This part closes the cable end of an underwater thruster's stainless motor cup at 1.5 MPa in sea water, and must go in without turning, because the motor's leads are already joined. Measured inward from the cup's 52 mm rim, the bore is 47 mm with a groove 48.6 mm wide at 2.4 to 4.25 mm for a 1.6 mm locking cord, then 46 mm from 8 to 18.5 mm for a seal; a wave spring of 43.6 x 39.6 mm pushes out with 180 N at 18 mm, and the motor's sleeve has two dogs 9.8 mm wide from 14.5 mm inward. The 36 mm motor and its terminals reach 18 mm outside the rim, an M10 x 1 gland enters from the side, a 10 x 2 mm acetal tab with an M3 screw 4 mm outside the rim, 95° from the gland, passes 1.4 N m to the cup, and 160 are needed a year.

Because the part can't turn on its way in, it is a plain plug. A groove round it matches the cup's, and the cord fed into both holds it against the spring. Depth only pushes it harder onto the rim: 1.5 MPa x π x 23² = 2.5 kN on the shoulder.

I turn it from 6061-T6 and anodise it, so the coat insulates it from the stainless cup. The plug is 45.9 mm across in the 46 mm bore. Its seal groove leaves 1.6 mm for a 2 mm O-ring, a squeeze of a fifth.

The 36.6 mm bore takes the motor's back end. The 5 mm end wall sees 0.75 x 1.5 x (18.3/5)² = 15 MPa.

A cross slot 10 mm wide and 4 mm deep takes the dogs. The gland has a 17 mm spot face and 5.9 mm of wall for its thread. The tab lies in a flat-bottomed pocket, whose M3 hole stops 1.6 mm short of the bore.

The model, in CadQuery:

```python
"""Thruster cap. z runs inward from its outer end; the cup's rim lies at z = 28."""

import math
import cadquery as cq

BODY_R = 26
CORD_R = 23.45
CORD_GROOVE = (30.4, 32.25)
CAP_END = 46
CUP_START = 28
CAP_OUT = [(24, 0), (BODY_R, 2), (BODY_R, CUP_START), (CORD_R, CUP_START), (CORD_R, CORD_GROOVE[0]), *[(22.6, z) for z in CORD_GROOVE], (CORD_R, CORD_GROOVE[1]), (CORD_R, 33.5),
           (22.95, 35), (22.95, 37), (21.4, 37), (21.4, 39.65), (22.95, 39.65), (22.95, CAP_END - 1), (22.4, CAP_END)]
CAP_IN = [(0, 5), (18.3, 5), (18.3, CAP_END - 0.5), (18.8, CAP_END)]
GLAND_THREAD = (10, 1)
GLAND_Z = 13
GLAND_SEAT = 24.2
GLAND_SPOT = 17
TAB_ANGLE = 95
TAB_Z = 24
TAB_END = 35
TAB_W = 10
TAB_SEAT = 24.5
TAB_THREAD = 3.8
TAB_HOLE = 4.6
DOG_W = 9.8
DOG_L = 4
DOG_PLAY = 0.1


def radial(angle, r, z):
    """A place on a round piece that looks outward, with x along the piece's axis."""
    c, s = math.cos(math.radians(angle)), math.sin(math.radians(angle))
    return cq.Workplane(cq.Plane(origin=(r * c, r * s, z), xDir=(0, 0, 1), normal=(c, s, 0)))


def tab_seat():
    """The pocket across cap and cup that the lock tab lies in."""
    half, end = TAB_W / 2 + 0.15, TAB_END + 0.15
    return (
        radial(TAB_ANGLE, TAB_SEAT, 0)
        .moveTo(TAB_Z, -half)
        .lineTo(end, -half)
        .lineTo(end, half)
        .lineTo(TAB_Z, half)
        .threePointArc((TAB_Z - half, 0), (TAB_Z, -half))
        .close()
        .extrude(3)
    )


cap = (
    cq.Workplane("XZ")
    .polyline([*CAP_OUT, *reversed(CAP_IN), (0, 0)])
    .close()
    .revolve(360, (0, 0, 0), (0, 1, 0))
    .cut(tab_seat())
    .cut(radial(0, GLAND_SEAT, GLAND_Z).circle(GLAND_SPOT / 2).extrude(3))
    .cut(radial(0, GLAND_SEAT, GLAND_Z).circle(GLAND_THREAD[0] / 2).extrude(-8))
    .cut(radial(TAB_ANGLE, TAB_SEAT, TAB_Z).circle(1.5).extrude(-TAB_THREAD))
    .cut(radial(TAB_ANGLE, TAB_SEAT, TAB_Z).circle(1.25).extrude(-TAB_HOLE))
    .cut(
        cq.Workplane("XY", origin=(0, 0, CAP_END - DOG_L))
        .rect(2 * BODY_R, DOG_W + 2 * DOG_PLAY)
        .extrude(DOG_L)
    )
)

result = cap
```
